- Carries the air signal that reverses a chemical pump, from a bellows chamber to the air valve.
- Datum: mouth of the nut on the air valve's fitting, which points straight out from the pump's side.
- The nut at the chamber lies in the same plane. Its mouth is 43.5 mm further out and 72.6 mm across, and its axis is at right angles to the first.
- Both are compression fittings for 6 mm tube with a 4 mm way through. Each takes in 12 mm of straight, round tube.
- The chamber is in the way: its flat end is 29 mm out from the datum and its edge begins 48.6 mm across.
- Nothing may reach more than 65 mm out.
- Dry air pulses up to 7 bar; acid and ammonia fumes outside. No metal.
- The fittings are plastic and should carry no side load from the tube.
- 600 a year.

The fittings stand at right angles and only a short way apart. A straight length forced between them would push sideways on both, so the tube is bent warm to its final shape.

- It is PFA, which resists the fumes and can be formed warm. The size is 6 x 4 mm, to suit the fittings and keep their 4 mm way open.
- At 7 bar the wall sees 0.7 x 4/(2 x 1) = 1.4 MPa.
- From the air valve it has 12 mm straight, 45 degrees at 32 mm radius, 45 degrees at about 71 mm, and 24.8 mm straight. The cut length is about 118 mm.
- Both bends lie in one plane, so the same piece, turned over, serves either side of the pump.
- The tighter bend is still more than five tube diameters in radius, which keeps the bore from flattening.
- The sweep passes the chamber's edge with about 11 mm to spare.

CAD program (OpenSCAD, mm):

```openscad
// Pilot tube. The origin is its end in the air valve's fitting, 12 mm inside the nut's mouth, which is the brief's datum.
// x points out from the pump's side, and y across to the chamber's nut.

$fn = 96;

AXIS_Z = 65;
SIDE = 41;
CHAMBER_END = 94;
VALVE_X = -79;
VALVE_Z = 74;
FITTING_X = -15;
PILOT_Z = 34.5;
TUBE_D = 6;
TUBE_WALL = 1;
TUBE_IN = 12;
NUT_L = 15.5;
ELBOW_H = 14.5;
ELBOW_NUT_AT = 15.5;
STRAIGHT_NUT_AT = 8.5;
PILOT_LINE = [AXIS_Z, PILOT_Z, 32, 45];
BEND_STEPS = 48;

// Reach of the line from a chamber's elbow to its fitting on the air valve.
function air_line(elbow_z, fitting_z) =
    norm([-VALVE_X - FITTING_X, VALVE_Z + fitting_z - elbow_z]);

// Points [x, y, heading] along a bend to the left that starts at heading from.
function bend(start, radius, from, angle) = [
    for (i = [1 : BEND_STEPS])
        let (a = from + angle * i / BEND_STEPS)
        [start[0] + radius * (sin(a) - sin(from)),
         start[1] + radius * (cos(from) - cos(a)),
         a]
];

// Points [x, y, heading] along the whole tube: the straight in the air valve's fitting, a tight bend, a wide one, and the straight into the elbow.
function tube_run(line) =
    let (
        tight = line[2],
        angle = line[3],
        across = sin(angle),
        along = cos(angle),
        wide = (CHAMBER_END + ELBOW_H - SIDE - STRAIGHT_NUT_AT - NUT_L - tight * across) / (1 - across),
        last = air_line(line[0], line[1]) - ELBOW_NUT_AT - NUT_L + TUBE_IN
            - tight * (1 - along) - wide * along,
        first_bend = bend([TUBE_IN, 0], tight, 0, angle),
        second_bend = bend(first_bend[BEND_STEPS - 1], wide, angle, 90 - angle),
        bend_end = second_bend[BEND_STEPS - 1]
    )
    concat(
        [[0, 0, 0], [TUBE_IN, 0, 0]],
        first_bend,
        second_bend,
        [[bend_end[0], bend_end[1] + last, 90]]
    );

// Circle of radius r square to the path at point p.
function ring(p, r) = [
    for (j = [0 : $fn - 1])
        let (a = 360 * j / $fn)
        [p[0] - r * cos(a) * sin(p[2]),
         p[1] + r * cos(a) * cos(p[2]),
         r * sin(a)]
];

// The skin runs out along the outside of the tube and back along its bore.
module tube(path) {
    n = len(path);
    rings = concat(
        [for (i = [0 : n - 1]) ring(path[i], TUBE_D / 2)],
        [for (i = [n - 1 : -1 : 0]) ring(path[i], TUBE_D / 2 - TUBE_WALL)]
    );
    polyhedron(
        points = [for (r = rings) for (p = r) p],
        faces = [
            for (i = [0 : 2 * n - 1])
                for (j = [0 : $fn - 1])
                    let (
                        this = i * $fn,
                        next = ((i + 1) % (2 * n)) * $fn,
                        k = (j + 1) % $fn
                    )
                    [this + j, next + j, next + k, this + k]
        ],
        convexity = 6
    );
}

tube(tube_run(PILOT_LINE));
```
